Nine pivots on each robot end in an eye with a bearing inside, and each eye needs a cover: 5,400 a year.

Take the outer end of the bearing as the datum. The bearing's outer ring is 90 mm across and sits in a 90 mm bore; the eye's end face lies 4 mm further out. The smallest eye is 124.6 mm across there, and each has four M6 threads on a 108 mm circle. In the middle, a retaining disc 68 mm across and 9 mm high turns with the pin, its screw flush.

The cover keeps dust out, and backs up the outer ring's press fit against side thrust of up to 2.6 kN. A cloth sleeve is drawn over the eye and rubs on whatever stands out.

The cover has to touch the outer ring and miss the disc that turns inside it. So it is a cup: a 4.3 mm spigot, 89.9 mm across, enters the bore and meets the ring, and an 80 mm hollow, 11 mm deep, clears the disc by 6 mm all round and 2 mm above. The closed end is 5 mm thick.

With a spigot of 4 mm, just as long as the ring lies deep, spigot and flange would have to bear at once: a tenth of a millimetre either way leaves the ring without its backing or the flange off the eye. The other 0.3 mm makes sure that the spigot reaches the ring first, and the thin gap under the flange is filled with sealant against dust.

The flange is 124 mm across, just inside the eye's edge, and 11.7 mm thick. That lets the M6 heads sink 6.5 mm, half a millimetre below the surface, so the cloth has nothing to catch on, and leaves 5.2 mm under each head. At 2.6 kN each screw carries 650 N.

C45 bar is turned and then drilled for the four screws, and the piece is blackened. One cap serves all nine eyes, which makes a batch worth setting up on a chucking lathe. The bar is 130 mm across, too thick for the spindle of a common bar lathe, so it is sawn into blanks first.

The part in build123d (millimetres):

```python
"""Rod cap."""

from collections import namedtuple
from math import cos, radians, sin, tan
from build123d import *

def polar(radius, angle):
    return radius * cos(radians(angle)), radius * sin(radians(angle))


def circle_of(diameter, count, start=0, skip=()):
    return [polar(diameter / 2, start + 360 * k / count) for k in range(count) if k not in skip]


STOCK = 3
LEAD_IN = 0.8
PITCH = {3: 0.5, 4: 0.7, 5: 0.8, 6: 1, 8: 1.25, 10: 1.5, 12: 1.75, 16: 2, 20: 2.5}
TAP_DRILL = {3: 2.5, 4: 3.3, 5: 4.2, 6: 5, 8: 6.8, 10: 8.5, 12: 10.2, 16: 14, 20: 17.5}
CLEAR = {3: 3.4, 4: 4.5, 5: 5.5, 6: 6.6, 8: 9, 10: 11, 12: 13.5, 16: 17.5, 20: 22}
HEAD = {3: 5.5, 4: 7, 5: 8.5, 6: 10, 8: 13, 10: 16, 12: 18, 16: 24, 20: 30}
PORT_PITCH = 1
WAYS = {"+X": Vector(1, 0, 0), "-X": Vector(-1, 0, 0), "+Y": Vector(0, 1, 0), "-Y": Vector(0, -1, 0), "+Z": Vector(0, 0, 1), "-Z": Vector(0, 0, -1)}
Cut = namedtuple("Cut", "kind way level spots d depth cored", defaults=(0, 0))


def point_of(cut, spot, deeper=0):
    axis = "XYZ".index(cut.way[1])
    return Vector(*spot[:axis], cut.level, *spot[axis:]) - WAYS[cut.way] * deeper


def mouths(cut, deeper=0):
    """A frame at each of a feature's places, with Z out of the metal."""
    return [Location(Plane(point_of(cut, spot, deeper), x_dir=WAYS["+Y" if "X" in cut.way else "+X"], z_dir=WAYS[cut.way])) for spot in cut.spots]


def spun(*profile):
    """A solid of revolution about Z from (radius, z) corners."""
    with BuildPart() as part:
        with BuildSketch(Plane.XZ):
            Polygon(*profile, align=None)
        revolve(axis=Axis.Z)
    return part.part


def ring(outside, inside, low, high):
    return spun((inside / 2, low), (outside / 2, low), (outside / 2, high), (inside / 2, high))


def room_of(cut):
    """The metal that a feature takes away, at its own origin."""
    if cut.kind == "flat":
        return Solid.make_box(*cut.d, 2 * STOCK, Plane((-cut.d[0] / 2, -cut.d[1] / 2, 0)))
    if cut.kind == "face":
        return ring(cut.d + 10, 0, 0, 2 * STOCK)
    r, floor = cut.d / 2, -cut.depth
    if cut.kind == "seat":
        return spun((0, floor), (r, floor), (r, -LEAD_IN), (r + LEAD_IN, 0), (0, 0))
    if cut.kind == "tap":
        core, drilled = TAP_DRILL[cut.d] / 2, floor - 3 * PITCH[cut.d]
        return spun((0, drilled - core * tan(radians(20))), (core, drilled), (core, floor), (r, floor), (r, 0), (0, 0))
    if cut.kind == "port" and cut.cored:
        core = (cut.d - PORT_PITCH) / 2
        return spun((0, -cut.cored), (core, -cut.cored), (core, floor), (r, floor), (r, 0), (0, 0))
    if cut.kind == "dowel":
        return spun((0, floor - 2 - r * tan(radians(20))), (r - 0.15, floor - 2), (r - 0.15, floor), (r, floor), (r, 0), (0, 0))
    return ring(cut.d, 0, floor, 0)


def machine(*cuts):
    """Takes these features out of the part that is being built."""
    if cuts:
        add([at * room for cut, room in zip(cuts, map(room_of, cuts)) for at in mouths(cut)], mode=Mode.SUBTRACT)


def screw_holes(way, level, spots, size, through, sunk=0):
    """Clearance holes, with a counterbore or spot face if they are sunk."""
    holes = [Cut("drill", way, level, spots, CLEAR[size], through)]
    return [Cut("sink", way, level, spots, int(HEAD[size] + 2), sunk), *holes] if sunk else holes


def machined(blank, *cuts):
    with BuildPart() as part:
        add(blank)
        machine(*cuts)
    return part.part


Turned = namedtuple("Turned", "outside inside", defaults=((),))


def contour(steps, bore=False):
    """The (radius, z) corners of steps, each given as (diameter, z where it ends); a third size makes a step a cone that ends at that diameter.
    Each end gets a lead-in, unless it is a cone or its diameter is 0."""
    points, z = [], 0
    for diameter, end, *cone in steps:
        points += [corner for corner in ((diameter / 2, z), ((cone or [diameter])[0] / 2, end)) if corner not in points]
        z = end
    lead = LEAD_IN if bore else -LEAD_IN
    (first, _), (last, _) = points[0], points[-1]
    return [*([(first + lead, 0), (first, LEAD_IN)] if first and len(steps[0]) == 2 else points[:1]), *points[1:-1],
            *([(last, z - LEAD_IN), (last + lead, z)] if last and len(steps[-1]) == 2 else points[-1:])]


def turned(shape, *cuts):
    inside = contour(shape.inside, bore=True) if shape.inside else [(0, 0), (0, shape.outside[-1][1])]
    return machined(spun(*contour(shape.outside), *inside[::-1]), *cuts)


UNIT_D = 90
CAP_THICK = 12  # from the eye's end face, with the gap under the flange
CAP_SPIGOT = 4.3  # the ring lies 4 deep, so the spigot reaches it before the flange meets the eye
CAP_SUNK = 6.5
CAP_BOLTS = circle_of(108, 4, 45)
ROD_CAP = Turned([(UNIT_D - 0.1, CAP_SPIGOT), (124, 4 + CAP_THICK)], [(80, 11), (0, 4 + CAP_THICK)])
ROD_CAP_CUTS = screw_holes("+Z", 4 + CAP_THICK, CAP_BOLTS, 6, CAP_THICK, CAP_SUNK)

result = turned(ROD_CAP, *ROD_CAP_CUTS)
```
